A colour camera looks along the inside of a sewer liner from the front of a lamp train. Its case plugs onto the train and holds everything in line. Datum: the rear face, which seats on the train's socket.

- Socket: a 41.9 mm plug with an O-ring enters 12 mm; a ring nut with an M50 × 1.5 thread pulls the case on.
- Contact insert: 34 mm across, 22 long, from 12 mm on. Its earth spring earths the case, and needs a seat of bare metal.
- Camera module: M30 × 1 thread, 10 long; in front of it a body 36 across and 36 long.
- Ring-shaped light board: 65 outside, 38 inside, three M2.5 screws on a 28.5 mm radius, round the lens.
- Window: 72 mm glass in a rim seal, clamped by a screwed bezel.
- Outside at most 90 mm across.
- Water, 0.5 bar, heat and knocks.

Production is 20 a year.

Everything inside is round and on one axis, so the case is turned from aluminium bar: the front first, then the plug end. Anodising protects it, but the 34 mm bore and its shoulder are masked and stay bare: on an anodised seat the insert's spring would not earth the case.

From the rear, the bores follow the parts: 42 for the socket's plug, 34 for the contact insert, then a 28 mm passage for the wires. The module screws in against a shoulder at 60 mm, so its lens ends at 96. The front rim is at 97, and with the seal's lip the glass stays nearly 2 mm clear of the lens.

The light board sits on a ledge at 84, round the lens. The ledge is 8 mm wide and takes the M2.5 threads. The rim is 66 inside, so it carries the glass on 3 mm all round, and an M76 × 1 thread outside takes the bezel. A cone leads from the 50 mm plug end to the 80 mm front, so there is no step to catch on the liner.

CAD program (build123d, mm):

```python
"""Camera case. Z runs forward from the rear face.

Only the last block shapes the case, with the sizes and helpers that it calls. The rest lays out the train's cables and has no effect on it.
"""

import math
from build123d import *

ROOT_R, CROSS_AT, STUD_AT, AXLE_AT = 70, 160, 260, 720
ARM_CROSS = 158.2
HALF = 100
HALF_SHUT = 157.5
LEG_PLANES = (60, 180, 300)
CORE_PITCH = 1420
PITCH = {2.5: 0.45, 3: 0.5, 4: 0.7, 5: 0.8, 6: 1, 8: 1.25, 10: 1.5}
LEG_D = 32
LEG_SIDE = 21
WHEEL_D = 150
ARM_D = 20
ARM_SIDE = 11
LAMP_X = 62
LAMP_Z = 62
CRADLE_REAR = 4
CRADLE_THICK = 1.5
NIPPLE_LONG = 6
CRADLE_EARTH = (27, 12)
LEAD_D = 6
SIGNAL_D = 3
TIES = (115, 213.5)
LEAD_ANGLES = (-60, 90, 235)
ROOT_TIE, ROOT_TIE_TURN = 70, -75  # a third tie keeps the leads beside a lamp arm, where the other arm's stud folds down onto it
CORE_D = 2.2
TRUNK_D = 9
CONTROL_D = 8
EYE_AT = 206
EYE_DROP = 22
EYE_LOOP = (-1, 130, -13), (26, 150, -13)  # from the root of the head's arm: its lead has a slack loop of 120 under the crossing, to flex as the arms fold
SPINE_R = 40
SPINE_BORE = 12
SPINE_TAIL = 34
GUIDE_OUT = 32.5
TRIP_R = 36
TRIP_ANGLE = 300
NOSE_R = 48
NOSE_CORNER = 20
NOSE_LONG = 90
COVER_THICK = 10
NOSE_FLOOR = 24
COVER_PILOT = 3
GLANDS = ((-13, 50), (13, 50), (0, 70))  # sideways on a flat, and forward
TERMINAL_SIZE, TERMINAL_R, TERMINAL_PITCH = (42, 18, 14), 22, 10
STAR_THICK, STAR_LONG, STAR_BARREL = 1, 14, (5.6, 6)  # ring terminals DIN 46234 4-6, each on three earth cores
NECK_LONG = 20
COLLAR_LONG = 4
PLUG_D = 42
PLUG_LONG = 12
INSERT_D = 34
INSERT_LONG = 22
PLUG_THREAD = 50
PLUG_THREAD_LONG = 13
CAMERA_D = 80
CONE_FROM = 40
CONE_TO = 60
BEZEL_AT = 86
BEZEL_THREAD = 76
CASE_LONG = 97
CASE_BORE = 66
LED_AT = 84
WELL_D = 50
MODULE_AT = 60
MODULE_THREAD = 30
LED_SCREW_R = 28.5
BOARD_THICK = 1.6
HOUSING_LONG = 356
LID_THICK = 24
LID_FLANGE = 4
BELL_LONG = 64
LOBE_TIP = 41
GEAR_LONG = 92
MOTOR_D = 40
MOTOR_LONG = 71
TRAY_THICK = 3
SWITCH_AT = (11, 98)
SWITCH_SIZE = (10, 27, 6)
BOARD_AT = 190
STANDOFF = 8
SOCKETS = {"supply": (24, -33), "onward": (24, 2), "motor": (24, 36), "open": (-26, -46), "shut": (-26, -34), "infrared": (-26, -21), "probe": (-26, -9), "encoder": (-26, 42)}
PORT_R = 38
PORTS = {"Lamp": (90, 30, 27, 34), "Control": (270, 25, 22, 27)}  # jumpers: angle, threads in the cover and of the plugs, and the plugs' diameter
ELBOW_AT = 21
ELBOW_OUT = 26
EARTH_R = 34
LUG_LONG = 16
SLOPE = math.degrees(math.acos(HALF / CROSS_AT))
AXIS_Z = ROOT_R + AXLE_AT * math.sin(math.radians(SLOPE)) + WHEEL_D / 2
END = HALF_SHUT + GUIDE_OUT  # from the middle of a core to its end plates
NOSE_FLAT = NOSE_R / 2 + NOSE_CORNER
GEAR_Y = END + LID_THICK + BELL_LONG
TAIL = END + 2 * LID_FLANGE + HOUSING_LONG


def polar(r, angle):
    return r * math.cos(math.radians(angle)), r * math.sin(math.radians(angle))


SPINE_ANGLES, FLAT_ANGLES = (90, 210, 330), (30, 150, 270)  # the first three place the light board's screws
TRIP_XY = polar(TRIP_R, TRIP_ANGLE)
TERMINALS = [Rot(0, 0, a - 90) * Pos(0, TERMINAL_R, NOSE_FLOOR) for a in FLAT_ANGLES]  # one behind each flat of the nose
STAR_LUGS = [Rot(0, 0, a - 90) * Pos(0, 0, NOSE_FLOOR + k * STAR_THICK) for k, a in enumerate(SPINE_ANGLES)]  # stacked, each pointing between two blocks


def half_section(*corners):
    """The half section of a round piece, from corners (diameter, z) or (diameter, z, chamfer)."""
    with BuildSketch(Plane.XZ) as section:
        Polygon(*[(corner[0] / 2, corner[1]) for corner in corners], align=None)
        for d, z, *edge in corners:
            if edge:
                chamfer(section.vertices().sort_by_distance((d / 2, z))[0], edge[0])
    return section.sketch


def drilled(m, depth):
    """How deep the core hole of a blind thread goes."""
    return depth + 2.5 * PITCH[m]


class TappedHole(BasePartObject):
    """A blind coarse thread with its core hole, going down from the place."""

    def __init__(self, m, depth):
        core = round(m - PITCH[m], 1)
        tool = Solid.make_cylinder(m / 2, depth + 1, Plane.XY.offset(-depth)) + Solid.make_cylinder(core / 2, drilled(m, depth), Plane.XY.offset(-drilled(m, depth)))
        super().__init__(tool, mode=Mode.SUBTRACT)


def plug_end():
    """Corners of the case's rear end with its M50 x 1.5 thread, from the insert's shoulder round to the outside."""
    return [(MODULE_THREAD - 2, PLUG_LONG + INSERT_LONG), (INSERT_D, PLUG_LONG + INSERT_LONG), (INSERT_D, PLUG_LONG + 1), (PLUG_D, PLUG_LONG + 1), (PLUG_D, 0, 0.8),
            (PLUG_THREAD, 0, 1), (PLUG_THREAD, PLUG_THREAD_LONG), (PLUG_THREAD - 2.2, PLUG_THREAD_LONG), (PLUG_THREAD - 2.2, PLUG_THREAD_LONG + 3), (PLUG_THREAD, PLUG_THREAD_LONG + 3)]


cables = []
X, Y, Z = Vector(1, 0, 0), Vector(0, 1, 0), Vector(0, 0, 1)
FORE = Rot(90, 0, 0)


def at(frame, point=(0, 0, 0)):
    return [round(v, 4) for v in (frame * Pos(*point)).position]


def way(frame, direction):
    return [round(v, 6) for v in ((frame * Pos(*direction)).position - frame.position).normalized()]


def cable(d, finish, *points):
    """A cable through points (body, frame, point, direction)."""
    cables.append({"d": d, "finish": finish, "through": [[body, at(frame, point), way(frame, direction)] for body, frame, point, direction in points]})


def nose_frame(core):
    return core * Pos(0, -END, 0) * FORE


def cover_frame(core):
    return core * Pos(0, TAIL, 0) * FORE


def port_frame(core, port):
    """A jumper's port on the outside of the end cover, with Z pointing inward and Y away from the axis."""
    return cover_frame(core) * Rot(0, 0, PORTS[port][0] - 90) * Pos(0, PORT_R)


def crossing(plane):
    """How far from its root an arm in that plane is crossed, and its slope."""
    cross = CROSS_AT if plane in LEG_PLANES else ARM_CROSS
    return cross, math.degrees(math.acos(HALF / cross))


def arm_frame(core, plane, side, turn):
    """The root of the arm that rises toward the tail (turn 0) or toward the nose (turn 180)."""
    return core * Rot(0, plane, 0) * Rot(0, 0, turn) * Pos(side, -HALF, ROOT_R) * Rot(crossing(plane)[1], 0, 0)


def carrier_frame(core, plane):
    out, up = polar(STUD_AT, crossing(plane)[1])
    return core * Rot(0, plane, 0) * Pos(0, out - HALF, ROOT_R + up)


CORES = Pos(0, 0, AXIS_Z), Pos(0, CORE_PITCH, AXIS_Z) * Rot(0, 0, 180)


def wire_lamps(n, core, eyes):
    """Each lead loops from the nose to its arm, follows it, and loops again to the lamp."""
    frame, lamps_y, eyes_y, tip = f"core {n}", -END - GLANDS[0][1], -END - GLANDS[2][1], NOSE_FLAT + 22

    def beside(arm, d, angle):
        """A lead through a lamp arm's root tie, and half way round to its angle at the next."""
        (x0, z0), (x1, z1) = (polar((ARM_D + d) / 2, angle + share * ROOT_TIE_TURN) for share in (1, 0.5))
        dx, dz = polar(0.5, angle + ROOT_TIE_TURN / 2 + 90)
        return (*arm, (x0, ROOT_TIE, z0), Y), (*arm, (x1, (ROOT_TIE + TIES[0]) / 2, z1), (dx, 1, dz))

    for plane in LEG_PLANES:
        flat, arm_plane = core * Rot(0, plane, 0), plane - 60
        leg, arm = (f"rear leg {n}/{plane}", arm_frame(core, plane, LEG_SIDE, 0)), (f"rear arm {n}/{arm_plane}", arm_frame(core, arm_plane, ARM_SIDE, 0))
        outer, inner = ((f"lamp {n}/{p}", carrier_frame(core, p)) for p in (plane, arm_plane))
        socket = [((LAMP_X, CRADLE_REAR + NIPPLE_LONG, LAMP_Z), -Y), ((LAMP_X, CRADLE_REAR - CRADLE_THICK, LAMP_Z), -Y)]
        start = {side: [(frame, flat, (side, lamps_y, r), Z) for r in (NOSE_FLAT - 8, tip)] for side, _ in GLANDS[:2]}
        x, z = polar((LEG_D + LEAD_D) / 2, LEAD_ANGLES[0])
        cable(LEAD_D, "white plastic", *start[GLANDS[1][0]], (frame, flat, (55, -215, 135), (1, 0.7, 0)), (f"front slider {n}", flat, (88, -140, 92), (-0.1, 1, -0.4)),
              *[(*leg, (x, along, z), Y) for along in TIES], (*outer, (56, 18, -14), (0.7, 0.6, 0.3)), (*outer, (94, 52, 34), (-0.2, -0.2, 1)), *[(*outer, *p) for p in socket])
        x, z = polar((ARM_D + LEAD_D) / 2, LEAD_ANGLES[1])
        cable(LEAD_D, "white plastic", *start[GLANDS[0][0]], (frame, flat, (-55, -220, 135), (-1, 0.6, 0)), (f"front slider {n}", flat, (-92, -140, 80), (0, 1, -0.4)),
              *beside(arm, LEAD_D, LEAD_ANGLES[1]), *[(*arm, (x, along, z), Y) for along in TIES],
              (*inner, (-10, 8, 34), (-0.2, 1, 0.5)), (*inner, (25, 56, 52), (1, 0.1, 0.3)), *[(*inner, *p) for p in socket])
        for carrier in (outer, inner):
            cable(1.8, "#9cc020 plastic", (*carrier, (LAMP_X, CRADLE_REAR + 9, LAMP_Z - LEAD_D / 2), -Z), (*carrier, (LAMP_X + 13, CRADLE_REAR + 6, LAMP_Z - 17), X),
                  (*carrier, (LAMP_X + CRADLE_EARTH[0], CRADLE_REAR + 2, LAMP_Z + CRADLE_EARTH[1] - LUG_LONG), Z))
        if eyes:
            x, z = polar((ARM_D + SIGNAL_D) / 2, LEAD_ANGLES[2])
            head_arm = f"front arm {n}/{arm_plane}", arm_frame(core, arm_plane, ARM_SIDE, 180)
            cable(SIGNAL_D, "white plastic", *[(frame, flat, (0, eyes_y, r), Z) for r in (NOSE_FLAT - 8, tip)], (frame, flat, (-42, -232, 100), (-0.7, 1, -0.2)),
                  (f"front slider {n}", flat, (-92, -150, 55), (0, 1, -0.2)), *beside(arm, SIGNAL_D, LEAD_ANGLES[2]), (*arm, (x, TIES[0], z), Y),
                  (*head_arm, EYE_LOOP[0], (1, -0.2, 0.3)), (*head_arm, EYE_LOOP[1], (0, 1, -0.2)), (*head_arm, (0, EYE_AT - 20, -EYE_DROP), Y))


def wire_nose(n, core, leading):
    """Single cores inside the nose, where the sheaths end."""
    frame, nose = f"core {n}", nose_frame(core)
    insert, top = NOSE_LONG + COVER_THICK + NECK_LONG + COLLAR_LONG + PLUG_LONG - INSERT_LONG, TERMINAL_SIZE[2]
    for block, a, trunk in zip(TERMINALS, FLAT_ANGLES, (90, 210, 210)):
        source = (frame, nose, (*polar(SPINE_R, trunk), NOSE_FLOOR + 24), Z) if leading else (frame, nose, (*polar(9, a), insert), -Z)
        cable(5.5, "white plastic", source, (frame, nose, (*polar(12, a), 68), (*polar(leading, trunk + 180), -0.3)), (frame, nose * block, (0, -4.5, top), -Z))
        for side, z in GLANDS[:2]:
            for step in (0.5, 1.5):
                cable(CORE_D, "white plastic", (frame, nose * block, (side, NOSE_FLAT - 8 - TERMINAL_R, z - NOSE_FLOOR), -Y),
                      (frame, nose * block, (math.copysign(step * TERMINAL_PITCH, side), 4.5, top), -Z))
    for lug, a in zip(STAR_LUGS, SPINE_ANGLES):  # each lug takes the earth cores of the two nearest lamp leads, and one from the insert or from a trunk that ends here
        gap, barrel = nose * Rot(0, 0, a - 90), nose * lug * Pos(0, STAR_LONG, STAR_BARREL[0] / 2)
        to_trunk = [((0, 31, NOSE_FLOOR + 33), Y), ((0, SPINE_R, NOSE_FLOOR + 24), -Z)]
        to_insert = [((0, 0.6 * CORE_D, z), Z) for z in (NOSE_LONG - 20, insert)]
        cable(CORE_D, "#9cc020 plastic", (frame, barrel, (0, 0, -1), Y), (frame, barrel, (0, 8, 7), Z),
              *[(frame, gap, *point) for point in [((0, STAR_LONG + 8, NOSE_FLOOR + 24), Z), *(to_trunk if leading and a in SPINE_ANGLES[:2] else to_insert)]])
        for side, z in GLANDS[:2]:
            hand = math.copysign(1, side)
            cable(CORE_D, "#9cc020 plastic", (frame, barrel, (-hand * CORE_D / 2, 0, 1), Y), (frame, barrel, (-hand * CORE_D / 2, 7, 8), Z),
                  (frame, gap, (-hand * 9, 21, z), (-hand, 0.1, 0.1)), (frame, gap * Rot(0, 0, hand * 60), (side, NOSE_FLAT - 8, z), Y))


def wire_spine(n, core, leading):
    """Trunks through the spine tubes, and the leads in the drive housing. What goes to the end cover lies in a coil behind the motor,
    so that the cover comes out by 120 and is unplugged in the open."""
    frame, nose = f"core {n}", nose_frame(core)
    insert, cover, top = NOSE_LONG + COVER_THICK + NECK_LONG + COLLAR_LONG + PLUG_LONG - INSERT_LONG, TAIL - LID_THICK, STANDOFF - TRAY_THICK + BOARD_THICK - LOBE_TIP

    def run(*points):
        return [(frame, core, point, direction) for point, direction in points]

    def socket(name, direction=-Z):
        return (frame, core, (SOCKETS[name][0], END + LID_THICK + BOARD_AT + SOCKETS[name][1], top + 8), direction)

    def trunk(angle, from_insert, r=SPINE_R):
        start = [(frame, nose, (*polar(7, angle), z), -Z) for z in (insert, NOSE_LONG - COVER_PILOT)] if from_insert else []
        return start + [(frame, nose, (*polar(r, angle), z), -Z) for z in (NOSE_FLOOR + (4 if from_insert else 24), -2 * END - SPINE_TAIL)]

    def coil(r, *turns):
        """Points (angle, distance from the cover) on a coil that winds toward the cover as the angle falls."""
        return run(*[((polar(r, a)[0], cover - back, polar(r, a)[1]), (polar(1, a - 90)[0], 0.2, polar(1, a - 90)[1])) for a, back in turns])

    def elbow(port, side=0):
        return (frame, port_frame(core, port), (-ELBOW_OUT, side, LID_THICK + 1 + ELBOW_AT), X)

    cable(TRUNK_D, "white plastic", *trunk(90, not leading), *run(((0, cover - 125, 44), Y)), *coil(48, (30, 64), (-45, 48), (-110, 40), (-180, 28)), elbow("Lamp", 4.6))
    cable(TRUNK_D, "white plastic", *trunk(210, not leading), *run(((-42, 300, -10), (0, 1, 0.3)), ((-36, cover - 130, 16), (0.1, 1, 0.1))),
          *coil(38, (100, 66), (20, 54), (-60, 46), (-130, 38), (-185, 26)), elbow("Lamp", -4.6))
    cable(CONTROL_D, "grey plastic", *trunk(330, True, SPINE_R + 1.5), *run(((40, 290, -8), (0, 1, 0.4)), ((36, 342, 14), (-0.2, 1, 0))), socket("supply"))
    cable(CONTROL_D, "grey plastic", socket("onward", Z), *run(((32, 432, 6), (0, 1, 0.3))), *coil(27, (-40, 54), (-130, 48), (-220, 42), (-310, 36), (-360, 28)), elbow("Control"))
    for k, a in enumerate(FLAT_ANGLES * leading):  # the infrared leads lie beside the control trunk in its spine tube
        x, y, _ = (Rot(0, 0, 330) * Pos(SPINE_R, 0) * Pos(*polar((SPINE_BORE - SIGNAL_D) / 2 - 0.2, 135 + 45 * k))).position
        cable(SIGNAL_D, "white plastic", (frame, nose, (*polar(NOSE_FLAT - 8, a), GLANDS[2][1]), (*polar(-1, a), 0)), *[(frame, nose, (x, y, z), -Z) for z in (NOSE_FLOOR + 18, -2 * END - SPINE_TAIL)],
              *run(((34 + 3 * k, 296, 0), (0, 0.7, 1)), ((0, 326 + 4 * k, 32), (-1, 0.5, 0)), ((-30 - 3 * k, 368, 4), (0, 0.5, -1))), socket("infrared"))
    motor = GEAR_Y + GEAR_LONG + MOTOR_LONG
    cable(4, "red plastic", *run(((MOTOR_D / 2, motor - 30, -2), X), ((44, motor - 16, -6), (0.1, 1, 0)), ((34, motor, -10), (-0.8, 0, -0.5))), socket("motor"))
    cable(3, "black plastic", *run(((1.5 - MOTOR_D / 2, motor + 12, 0), -X), ((-31, motor + 8, -10), -Z)), socket("encoder"))
    side, under = -TRIP_XY[0] - SWITCH_SIZE[0] / 2, SWITCH_SIZE[2] / 2 - LOBE_TIP
    first, last = (END + LID_THICK + y + SWITCH_SIZE[1] - 5 for y in SWITCH_AT)
    cable(2.5, "black plastic", *run(((side, first, under), (-1, 0.6, 0.2)), ((-31, 290, -31), Y), ((-29, 345, -14), (0, 1, 0.1))), socket("open"))
    cable(2.5, "black plastic", *run(((side, last, under), (-1, 0.3, 0.4)), ((-40, 345, -20), (-0.1, 0.5, 1)), ((-34, 362, -8), (0.8, 0.6, 0))), socket("shut"))
    cable(3, "black plastic", *run(((PORT_R, cover - 27, 0), -Y), ((30, cover - 38, 34), (-0.6, 0.3, 1)), ((0, cover - 40, 44), (-1, -0.5, 0)), ((-44, cover - 60, 12), (-0.2, -0.5, -1)),
                                   ((-46, cover - 100, -10), -Y), ((-36, cover - 132, -6), (1, -0.4, 0))), socket("probe"))
    cable(CORE_D, "#9cc020 plastic", *run(((LUG_LONG - EARTH_R, cover - 2, 0), X), ((-12, cover - 8, 12), Z), ((-8, cover - 18, PORT_R - 13), (0.3, -0.3, 1))))


for n, core in enumerate(CORES, 1):
    wire_lamps(n, core, n == 1)
    wire_nose(n, core, n == 1)
    wire_spine(n, core, n == 1)

with BuildPart() as part:
    revolve(half_section(
        *plug_end(), (PLUG_THREAD, CONE_FROM), (CAMERA_D, CONE_TO), (CAMERA_D, BEZEL_AT), (BEZEL_THREAD - 1.6, BEZEL_AT), (BEZEL_THREAD - 1.6, BEZEL_AT + 2),
        (BEZEL_THREAD, BEZEL_AT + 2), (BEZEL_THREAD, CASE_LONG, 0.8), (CASE_BORE, CASE_LONG, 0.3), (CASE_BORE, LED_AT), (WELL_D, LED_AT), (WELL_D, MODULE_AT),
        (MODULE_THREAD, MODULE_AT), (MODULE_THREAD, MODULE_AT - 12), (MODULE_THREAD + 0.6, MODULE_AT - 12), (MODULE_THREAD + 0.6, MODULE_AT - 15), (MODULE_THREAD - 2, MODULE_AT - 15)), Axis.Z)
    with Locations(*[(*polar(LED_SCREW_R, a), LED_AT) for a in SPINE_ANGLES]):
        TappedHole(2.5, 6)

result = part.part
```
